A toy quadcopter's video camera tips by hand inside an opening in the nose. This part is the visible front of the tipping head. Datum: centre of the tilt axis, x along it, y rearward, z up, mm.

- Opening: 11.9 wide from its foot, z −2.6, to z −0.3; flares to 14.3 wide at z 14.3; arched top at z 15.0. The head tips 90° forward, and a fingernail must start it.
- Rear half: meets this part at y 0; carries 2.0 diameter pins along the axis; has a 3.5 diameter socket, 1.4 deep, at z 10 for a 1.4 screw from behind.
- Lens bezel: on y at z 2.9; body 7.6 diameter; flange 8.3, its front face at y −0.7.
- The lens must see past the panel.
- A finger may press rearward with 20 N at z 13.4.
- Yearly need: 200,000.

The panel is seen, touched and pressed, so it is an ABS moulding, drawn straight fore and aft. Above the lens its walls are 1 mm. Round the lens and under the screw boss it is solid, up to about 2.5 mm thick, and the face may sink there in plain view. The mould's gate must therefore feed this thick end, and the first mouldings must be checked for sink marks.

Its outline follows the opening with 0.2 to 0.45 mm at the sides. At the top the gap is 0.6 mm, enough for a fingernail. The face is curved both ways, with a radius of 71 to 74 mm in plan, and stands at most about 4.2 mm ahead of the axis.

The lens lies in a cone that widens forward, so the panel stays out of the picture. At the bottom of the cone a shoulder stops the bezel's flange at y −0.7, and the bezel cannot be pulled out from the front.

One screw joins the halves. Its 3.2 mm boss runs 1.4 mm past the joint into the rear half's socket, which locates the top. Half-round notches at the axis fit over the pins and locate the bottom. The rim bears on the rear half at y 0 and passes the finger's push straight back.

CAD program (CadQuery, mm):

```python
"""Head front."""

import math
import cadquery as cq

THIN_WALL = 0.9
WALL = 1.0
DRAFT = 1.0
PLAY = 0.2
FACE = [(5.95, 21.7, 0.9), (5.95, 27, 20), (7.1, 38.6, 0.8)]
FACE_ARCH = 39.6
PILOT_D = 1.1
BOSS_D = 3.2
PIVOT_Z = 24.3
PANEL = [(-1.2, -2.4, 1.5), (-3.1, 1.6, 8), (-4.2, 15.4)]  # its face on the centre line
PANEL_R, NAIL_GAP = 70, 0.4  # how far behind the tilt axis its curve in plan is centred, and what is added to the play over it for a fingernail
PIN_D = 2
PIN_END = 7.7
HEAD_SCREW_Z, HEAD_SPIGOT = 10, 1.4
LENS_Y = -1.7
LENS_Z = 2.9
BEZEL_D = 7.6
BEZEL_FLANGE_D = 8.3


def slope(degrees):
    return math.tan(math.radians(degrees))


def outline(corners):
    """A sketch through corners (u, v) or (u, v, radius)."""
    points = [c[:2] for c in corners]
    sketch = cq.Sketch().polygon([*points, points[0]])
    for c in corners:
        if len(c) > 2:
            corner = cq.selectors.NearestToPointSelector((c[0], c[1], 0))
            sketch = sketch.vertices(corner).fillet(c[2]).reset()
    return sketch


def both(half):
    """The corners of an outline that is symmetric about u = 0."""
    return [*half, *((-c[0], *c[1:]) for c in reversed(half))]


def post(at, d, length, degrees, way):
    """A round post or cored hole: d at its start, narrowing along its way (widening if degrees is negative)."""
    return cq.Solid.makeCone(d / 2, d / 2 - length * slope(degrees), length, cq.Vector(*at), cq.Vector(*way))


def face_corners(side, inset, under=0.0):
    """The opening in the nose's face or the panel in it, from the corners of one side; under: how much lower its top lies."""
    sill, waist, (x, z, r) = side
    half = [
        (sill[0] - inset, sill[1] + 1.1 * inset, sill[2] - inset / 4),
        (waist[0] - inset, *waist[1:]),
        (x - 1.15 * inset, z - inset - under, r - inset / 4),
    ]
    return [*half, (0, FACE_ARCH - inset - under, 25), *both(half)[3:]]


def head_rim(inset):
    """The head's outline at the joint between its halves."""
    return outline([(x, z - PIVOT_Z, r) for x, z, r in face_corners(FACE, PLAY + inset, NAIL_GAP)])


def head_front_body(inset):
    """The panel, curved both ways, on a shallow rim."""
    (y0, z0, r0), (y1, z1, r1), (y2, z2) = PANEL
    side = [(y0 + inset, z0 - 0.01, r0), (y1 + inset, z1, r1), (y2 + inset, z2), (1, z2), (1, z0 - 0.01)]
    rim = cq.Workplane("XZ").placeSketch(head_rim(inset)).extrude(6, taper=0.6)
    return (
        cq.Workplane("YZ")
        .placeSketch(outline(side))
        .revolve(20, (PANEL_R, 0, 0), (PANEL_R, 1, 0))
        .rotate((0, PANEL_R, 0), (0, PANEL_R, 1), -10)
        .intersect(rim)
    )


def lens_recess():
    """The cone round the lens, down to the shoulder that the bezel's flange bears on."""
    r = (BEZEL_D + 0.1) / 2
    cone = [(0, -6), (r + 3.2, -6), (r, LENS_Y), (r, LENS_Y + WALL), (0, LENS_Y + WALL)]
    return cq.Workplane("XY", origin=(0, 0, LENS_Z)).polyline(cone).close().revolve(360, (0, 0, 0), (0, 1, 0))


def make_head_front():
    """The sunk panel of the nose, with the lens in a conical recess."""
    ahead = (0, -1, 0)
    web = (
        cq.Workplane("XZ")
        .polyline(both([(10, -5), (10, LENS_Z + 3.6), (3, LENS_Z + 4), (1.2, HEAD_SCREW_Z - 0.8)]))
        .close()
        .extrude(5)
    )
    room = (
        head_front_body(WALL)
        .cut(post((0, 0, LENS_Z), BEZEL_FLANGE_D + 2 * THIN_WALL, 5, -DRAFT, ahead))
        .cut(web)
    )
    front = (
        head_front_body(0)
        .cut(room)
        .cut(lens_recess())
        .cut(post((0, LENS_Y + WALL, LENS_Z), BEZEL_FLANGE_D + 0.1, 1, -DRAFT, (0, 1, 0)))
    )
    # Screw boss and the notches for the pins
    pins = cq.Workplane("YZ").circle(PIN_D / 2 + 0.05).extrude(PIN_END, both=True)
    return (
        front
        .union(post((0, HEAD_SPIGOT, HEAD_SCREW_Z), BOSS_D, HEAD_SPIGOT + 3, -DRAFT, ahead))
        .cut(post((0, HEAD_SPIGOT, HEAD_SCREW_Z), PILOT_D, HEAD_SPIGOT + 2.9, 0.7, ahead))
        .cut(pins)
    )


result = make_head_front()
```
